Background: a small drone spins at up to 25 turns a second and carries a pouch cell 52 mm off its axis. This part ties the cell's underside to the frame.

Datum: the cell's centre, x along its length, z away from this part.

1. The cell is 35 × 18 × 5 mm; tape covers its last 5 mm at -x and, over the pouch's fold, its last 4 mm at +x. It slides in towards +y and must land in the same place each time.
2. It pulls with 9 N towards (-0.55, -0.76, -0.35).
3. Three 0.8 mm carbon rods aim at (13, -1, -4.8), (15.5, -3.2, -4.2) and (-7, -0.5, -4.2). They leave towards (0.10, 0.94, -0.33), (0.37, 0.91, -0.17) and (0.37, 0.93, -0.09).
4. Two 4.5 mm tracking balls sit at (-8, -6.8, -5.4) and (15, -7.5, -5.7).
5. During gluing, 1.4 mm screws hold the part to a jig at (-2.5, -3.5) and (7.5, -3.5).
6. Ten a year.

The cell has to be held by its soft foil, so the part spreads the load over two glued feet of 8 mm, 0.8 mm thick. They give 100 mm². The foot at -x stays 1 mm clear of the tape there, but the other laps 3.5 mm on to the fold's tape, which leaves 79 mm² on bare foil. On that alone, the 8.4 N that acts along the face makes only 0.11 MPa.

A 3.5 mm bar joins the feet and holds the two 1.5 mm jig holes, with 1 mm of nylon on each side. Under the feet, 4 mm knobs with tapered bosses take the rods in drilled 0.9 mm bores, a little over 4 mm deep. Stubs with hollow seats carry the tracking balls. The seat at -x cuts 0.25 mm into its foot, which leaves 0.55 mm at that spot.

Two lugs at the +y side and one at the taped end place the cell. Their tops have lead-ins. The pull runs away from the side lugs, so the glue does the holding.

PA12 powder printing makes these skew shapes without tooling, with the glue face level in the build.

The model, in build123d:

```python
"""Cell saddle."""

import math
from build123d import *

UP = (Align.CENTER, Align.CENTER, Align.MIN)
DOWN = (Align.CENTER, Align.CENTER, Align.MAX)
GLUE = 0.05  # bond line
NODE_D = 5
NODE_LEFT = Location((-12.8, -0.7, NODE_D / 2))
NODE_REAR = Location((5.5, 10.5, NODE_D / 2))
NODE_FRONT = Location((10.3, -12.7, NODE_D / 2))
LEFT_CELL = Location((-52.1, -0.8, 43.2), (-20, 20, -53.5))
REAR_CELL = Location((6.3, 44.6, 29.2), (2, 26, 29))
MOTOR = Location((37.6, 7.3, 63))
WEIGHT = Location((19, -63.5, 28.2))
SPUR_TIP = (-50, 27, 2.5)
ROD_STEP = 0.1
SOCKET_D, SOCKET_LEAD, DRILL_POINT = 0.9, 0.3, 0.27  # every socket is a drilled bore, closed all round the rod
BOSS_TIP_D, BOSS_ROOT_D = 2.4, 2.8
SETBACK = 1.3  # a rod stops this far short of the point where rods meet, unless its end sets its own stop
MARKER_D, MARKER_STUB_D = 4.5, 2.6
CELL_L, CELL_W, CELL_T, CELL_TAPE = 35, 18, 5, 5
CELL_FACE = CELL_T / 2 + GLUE
PAD_D = 8
PAD_T = 0.8
TAPE_MARGIN = 0.3
PADS = {
    "Far pad": LEFT_CELL * Pos(CELL_TAPE - CELL_L / 2 + TAPE_MARGIN + PAD_D / 2, 2.2, CELL_FACE),
    "Near pad": LEFT_CELL * Pos(5.5, 4.5, CELL_FACE),
    "Rear pad": REAR_CELL * Pos(-8, 2, CELL_FACE),
}
PAD_KNOB, FAR_KNOB = (0, -1, 1.5), (-1.4, -1.8, 2.1)
SADDLE_BAR, SADDLE_KNOB_D = 3.5, 4
SADDLE_FEET = [(-7.5, -3.5), (13, -3.5)]  # under the left cell
SADDLE_KNOBS = [(-7, -0.5, -4.2), (13, -1, -4.8), (15.5, -3.2, -4.2)]
CRADLE_KNOBS = [(-15.2, -1.5, -4.8), (-5, -7.5, -4.6)]
JIG_HOLES = {"Cell saddle": [(-2.5, -3.5), (7.5, -3.5)], "Board cradle": [(-10, -1.5), (-0.75, 0)]}  # for the M1.4 screws that hold each on the jig
LUG_W, LUG_T, LUG_H, LUG_LEAD = 2.5, 1, 2.5, 0.4  # each cell is set against two lugs at its side and one at its taped end
LUG_SIDE, LUG_END = CELL_W / 2 + GLUE, CELL_L / 2 + GLUE
SADDLE_LUGS = [(SADDLE_FEET[0], 90), (SADDLE_FEET[1], 90), (SADDLE_FEET[0], 180)]  # the foot that an arm starts from, and its way
BOARD_HOLE_D = 1.5
FRAMES = {"Left node": NODE_LEFT, "Rear node": NODE_REAR, "Front node": NODE_FRONT, "Cell saddle": LEFT_CELL,
          "Board cradle": REAR_CELL, "Motor mount": MOTOR, "Weight shell": WEIGHT, **PADS}


def end(piece, point=(0, 0, 0), reach=3.8, stop=SETBACK, spare=GLUE, through=False):
    """A rod's end: it aims at point, stops at stop and leaves its boss at reach; its bore is spare deeper, or goes through."""
    return dict(piece=piece, point=Vector(point), reach=reach, stop=stop, spare=spare, through=through)


def fed(piece, point, reach, tail):
    """The rod is fed in through this node from behind, and ends flush at tail beyond point; the bores of a node pass one another with a wall between"""
    return end(piece, point, reach, -tail, through=True)


RODS = {
    "Front triangle rod": (end("Front node", (0, -0.2, -1.1), reach=3.9, stop=-0.2), end("Left node", (0.1, -1, -1.1), reach=3.2, stop=-0.4)),
    "Right triangle rod": (end("Front node", (1.4, 0.3, -0.6), reach=3.6, stop=0.1), end("Rear node", (1.2, 0.1, -0.6), reach=3.7, stop=-0.8)),
    "Rear triangle rod": (fed("Rear node", (-0.6, 1.1, -1.1), 3.5, 1.8), end("Left node", (-0.4, 1.1, -1.1), reach=3.8, stop=-0.5)),
    "Left cell strut": (fed("Left node", (-0.8, -0.2, 1.3), 3.6, 4.1), end("Cell saddle", SADDLE_KNOBS[1], stop=-0.5)),
    "Front cell strut": (fed("Front node", (0.3, 0.4, 2.4), 4.1, 2.7), end("Cell saddle", SADDLE_KNOBS[2], stop=-0.5)),
    "Rear cell strut": (fed("Rear node", (-0.1, 0, 1.9), 3.9, 2.7), end("Cell saddle", SADDLE_KNOBS[0], stop=-0.5)),
    "Rear board strut": (fed("Rear node", (-0.2, -1, 3.2), 3.3, 2.3), end("Board cradle", CRADLE_KNOBS[1], reach=6.5, stop=1)),
    "Left board strut": (fed("Left node", (1.1, 0, 1.7), 4.2, 4.6), end("Board cradle", CRADLE_KNOBS[0], reach=5.4, stop=1.4)),
    "Rear motor strut": (fed("Rear node", (0.7, -1.3, 1.4), 3.6, 3.9), end("Motor mount", (-0.4, -4.2, -3.7), reach=2.8, stop=-1.2)),
    "Front motor strut": (fed("Front node", (1.2, -1.1, 1.6), 4, 3.1), end("Motor mount", (1.2, -5.1, -4), reach=3, stop=-1)),
    "Weight strut": (fed("Front node", (-0.4, -0.3, 1.4), 4, 3.6), end("Weight shell", reach=11.5, stop=7.2)),
    "Weight stay": (end("Weight shell", (-1.7, 0.3, 0.3), reach=12.5, stop=8.2, spare=0.4), end("Motor mount", (1, -6, -1.6), reach=4.8, stop=0.7)),
    # The weight needs this third rod, fast at both ends, to bear the spin: the tie and the spur are two rods, glued where they meet at the left node
    "Weight tie": (fed("Left node", (-1.2, -2, -0.3), 3.2, 3.6), end("Weight shell", (-0.8, -0.8, 1.5), reach=15, stop=10)),
    "Spur rod": (end("Left node", (-1, 0, 0.1), reach=3.2, stop=0.4), end(None, SPUR_TIP, stop=0)),  # ends free and carries nothing
    "Cell tie": (end("Board cradle", CRADLE_KNOBS[0], reach=6, stop=1.4), end("Far pad", FAR_KNOB, reach=5.5, stop=0.5)),
    "Left motor tie": (end("Motor mount", (-5.2, -1.6, -1.7), reach=3.5, stop=0), end("Near pad", PAD_KNOB, reach=5.5, stop=0.5)),
    "Rear motor tie": (end("Motor mount", (-1.2, 4.6, -2.6), reach=4.2, stop=0.2), end("Rear pad", PAD_KNOB, stop=0.3)),
}
MARKERS = [
    ("Cell saddle", (-8, -6.8, -5.4), (-7.5, -5, -3.2)),
    ("Cell saddle", (15, -7.5, -5.7), (14, -4.5, -3.6)),
    ("Board cradle", (-8.6, -9.4, -6.5), CRADLE_KNOBS[1]),
    ("Motor mount", (5.9, 0.9, -6.9), (5.2, -1.6, -2.8)),
    ("Weight shell", (2.6, -4.4, -8), None),
]


def placed(frame, point):
    return (frame * Pos(Vector(point))).position


def turned(frame, way):
    return placed(frame, way) - frame.position


def rod_line(name):
    """Where a rod starts, the way it points, and its cut length."""
    first, last = RODS[name]
    a, b = (placed(FRAMES.get(e["piece"], Location()), e["point"]) for e in (first, last))
    way = (b - a).normalized()
    return a + way * first["stop"], way, ROD_STEP * round(((b - a).length - first["stop"] - last["stop"]) / ROD_STEP)


def sockets(piece):
    """For each rod on a piece: the plane of its mouth (z outward), the boss's length, the bore's depth, and whether it goes through."""
    back, found = FRAMES[piece].inverse(), []
    for name, ends in RODS.items():
        start, way, length = rod_line(name)
        for e, tip, out in zip(ends, (start, start + way * length), (way, -way)):
            if e["piece"] == piece:
                out = turned(back, out)
                mouth = Plane(e["point"] + out * e["reach"], z_dir=out)
                found.append((mouth, e["reach"], (mouth.origin - placed(back, tip)).length + e["spare"], e["through"]))
    return found


def back_mouth(mouth, depth):
    return Plane(mouth.offset(-depth).origin, z_dir=-mouth.z_dir)


def add_bosses(piece):
    for mouth, reach, depth, through in sockets(piece):
        with Locations(mouth):
            Cone(BOSS_ROOT_D / 2, BOSS_TIP_D / 2, reach, align=DOWN)
        if through:
            with Locations(back_mouth(mouth, depth)):
                Cone(BOSS_ROOT_D / 2, BOSS_TIP_D / 2, depth - reach, align=DOWN)


def drill(mouth, d, depth, lead=SOCKET_LEAD):
    """A drilled hole with its point and its lead-in, from a plane whose z points out of it."""
    r = d / 2
    with BuildSketch(mouth * Plane.XZ.location) as hole:
        Polygon((0, 1), (0, -depth - DRILL_POINT * d / SOCKET_D), (r, -depth), (r, -lead), (r + lead, 0), (r + lead, 1), align=None)
    revolve(hole.sketch, Axis(mouth.origin, mouth.z_dir), mode=Mode.SUBTRACT)


def cut_sockets(piece):
    for mouth, _, depth, through in sockets(piece):
        drill(mouth, SOCKET_D, depth)
        if through:
            drill(back_mouth(mouth, depth), SOCKET_D, depth / 2)


def add_strut(a, b, d, end_d=None):
    a, b = Vector(a), Vector(b)
    with Locations(Plane(a, z_dir=b - a)):
        if end_d:
            Cone(d / 2, end_d / 2, (b - a).length, align=UP)
        else:
            Cylinder(d / 2, (b - a).length, align=UP)


def add_marker_seats(piece):
    for carrier, centre, root in MARKERS:
        if carrier == piece:
            if root:
                add_strut(root, centre, MARKER_STUB_D)
            with Locations(centre):
                Sphere(MARKER_D / 2 + GLUE, mode=Mode.SUBTRACT)


UNDER_CELL = Plane.XY.offset(-CELL_FACE)


def feet_outline(feet):
    with BuildSketch(UNDER_CELL) as outline:
        with Locations(*feet):
            Circle(PAD_D / 2)
        for a, b in zip(feet, feet[1:]):
            SlotCenterPoint((Vector(a) + Vector(b)) / 2, a, SADDLE_BAR)
    return outline.sketch


def cut_jig_holes(piece):
    with Locations(UNDER_CELL), Locations(*JIG_HOLES[piece]):
        Cylinder(BOARD_HOLE_D / 2, 2 * PAD_T, align=DOWN, mode=Mode.SUBTRACT)


def add_lugs(lugs):
    """Each arm runs under the cell and turns up beside it, with a lead-in."""
    for foot, angle in lugs:
        face = LUG_SIDE - foot[1] if angle == 90 else LUG_END - foot[0] * math.cos(math.radians(angle))
        with BuildSketch(UNDER_CELL.location * Pos(*foot) * Rot(0, 0, angle) * Plane.XZ.location) as profile:
            Polygon((0, 0), (0, -PAD_T), (face + LUG_T, -PAD_T), (face + LUG_T, LUG_H), (face + LUG_LEAD, LUG_H), (face, LUG_H - 2 * LUG_LEAD), (face, 0), align=None)
        extrude(profile.sketch, LUG_W / 2, both=True)


with BuildPart() as part:
    extrude(feet_outline(SADDLE_FEET), -PAD_T)
    with Locations(*SADDLE_KNOBS):
        Sphere(SADDLE_KNOB_D / 2)
    add_bosses("Cell saddle")
    add_marker_seats("Cell saddle")
    split(bisect_by=UNDER_CELL, keep=Keep.BOTTOM)
    add_lugs(SADDLE_LUGS)
    cut_jig_holes("Cell saddle")
    cut_sockets("Cell saddle")

result = part.part
```
